Between a flat lift platform and the front half of a slewing ring goes a spacer that also carries the gearbox whose pinion turns the ring. From the slewing axis, the ring's seat spans radii 177 to 206 mm. Its M8 screws are at radius 190, at 15°, 45° and 75° forward of the cross axis on both sides, with 8 mm dowels at 30°. The gearbox (body 80, pilot 50, four M6 threads at radius 34 on the diagonals) hangs 275 mm ahead, its face 10 mm below the ring's seat. An upright M12 × 1 sensor sits at radius 228, 75° forward on the left. A sheet guard, inside radius 253 round the ring and 46 round the pinion's axis, needs an M4 fixing at 30° each side. At most 16 mm is free between platform and ring. Ring load is 10.5 kN, shared with a rear half; pinion force is 3.9 kN. Yearly need: 200.

The gear mesh depends on the 275 mm centre distance, and the slewing ring needs a flat seat. So the part is a flat plate: plasma-cut from 15 mm S355, ground on both faces to 14.5 mm and zinc plated. The gearbox's 50.03 mm pilot and both dowel holes are made in one set-up, which fixes the distance without adjustment.

The half ring follows the seat, 177 to 206 mm in radius, with six 9 mm holes. It stops 1 mm short of the cross axis. From it a tongue runs forward, wide at the ring and narrowing to a 45 mm radius round the gearbox.

An 82 mm recess, 4.5 mm deep, is cut from below. It takes the 80 mm body and leaves a 10 mm web, so the gearbox's face lies at the height asked.

Two ears, 24 mm wide, reach out to 253 mm. Their M4 threads run radially into the edge and hold the guard. The sensor screws straight into a thread in the tongue.

The model, in OpenSCAD:

```openscad
/*
Spacer ring. The front half seats the slewing ring on two dowels and the
pinion's gearbox in a bored pilot, which fixes their centre distance.
*/

$fn = 96;
eps = 0.01;

GROUND_T = 14.5; // 15 mm plate, ground on both faces
PILOT_PLAY = 0.03;
MODULE = 2.5;
RING_TEETH = 198;
PINION_TEETH = 22;
PINION_Y = -MODULE * (RING_TEETH + PINION_TEETH) / 2;
RACE_R = 206;
SLEW_BORE_R = 177;
SLEW_BOLT_R = 190;
TONGUE_R = 45;
TONGUE_ROOT_Y = -100;
TONGUE_ROOT_R = 130;
TONGUE_WEB = 10;
SPACER_GAP = 2;
DOWEL_D = 8;
DOWEL_ANGLE = -30;
SHROUD_R = 253;
SHROUD_ANGLES = [-150, -30];
SHROUD_EAR_W = 24;
SHROUD_THREAD = 10;
HOME_R = 228;
HOME_ANGLE = -75;
TURN_GEAR_D = 80;
TURN_GEAR_PILOT = 50;
TURN_GEAR_BOLT_R = 34;
M4_PITCH = 0.7;
M6_CLEAR = 6.6;
M8_CLEAR = 9;
FILLET_R = 8;

function polar(r, angle) = [r * cos(angle), r * sin(angle)];

// Points on a bolt circle.
function ring(r, count, start = 0, at = [0, 0]) =
    [for (k = [0 : count - 1]) at + polar(r, start + 360 * k / count)];

SLEW_BOLTS = [for (p = ring(SLEW_BOLT_R, 12, 15)) if (p.y < 0) p];
DOWELS = [for (side = [1, -1]) let (p = polar(SLEW_BOLT_R, DOWEL_ANGLE)) [side * p.x, p.y]];

// Holes through the plate.
module holes(points, d) {
    for (p = points)
        translate([p.x, p.y, -eps])
            cylinder(d = d, h = GROUND_T + 2 * eps);
}

// Tapped hole down from the origin, drilled three pitches deeper.
module blind_tap(d, pitch, depth) {
    translate([0, 0, -depth])
        cylinder(d = d, h = depth + eps);
    translate([0, 0, -depth - 3 * pitch])
        cylinder(d = d - pitch, h = depth + 3 * pitch);
}

// The front half of the spacer between platform and slewing ring.
module spacer_outline() {
    $fn = 360;
    intersection() {
        difference() {
            // rounds the inner corners where ears and tongue meet the ring
            offset(r = -FILLET_R) offset(delta = FILLET_R)
                union() {
                    intersection() {
                        for (angle = SHROUD_ANGLES)
                            rotate(angle)
                                translate([0, -SHROUD_EAR_W / 2])
                                    square([SHROUD_R + 5, SHROUD_EAR_W]);
                        circle(SHROUD_R);
                    }
                    circle(RACE_R);
                    hull() {
                        translate([0, PINION_Y]) circle(TONGUE_R);
                        translate([0, TONGUE_ROOT_Y]) circle(TONGUE_ROOT_R);
                    }
                }
            circle(SLEW_BORE_R);
        }
        translate([-2 * SHROUD_R, -2 * SHROUD_R])
            square([4 * SHROUD_R, 2 * SHROUD_R - SPACER_GAP / 2]);
    }
}

// The front half, with the holes for the slewing ring's screws and the ears' threads for the guard.
module spacer_half() {
    difference() {
        linear_extrude(GROUND_T) spacer_outline();
        holes(SLEW_BOLTS, M8_CLEAR);
        for (angle = SHROUD_ANGLES)
            rotate(angle)
                translate([SHROUD_R, 0, GROUND_T / 2])
                    rotate([0, 90, 0])
                        blind_tap(4, M4_PITCH, SHROUD_THREAD);
    }
}

difference() {
    spacer_half();

    // gearbox recess in the underside
    translate([0, PINION_Y, -eps])
        cylinder(d = TURN_GEAR_D + 2, h = GROUND_T - TONGUE_WEB + eps, $fn = 180);

    holes([[0, PINION_Y]], TURN_GEAR_PILOT + PILOT_PLAY, $fn = 180);
    holes(DOWELS, DOWEL_D);
    holes(ring(TURN_GEAR_BOLT_R, 4, 45, [0, PINION_Y]), M6_CLEAR);
    holes([polar(HOME_R, HOME_ANGLE)], 12);
}
```
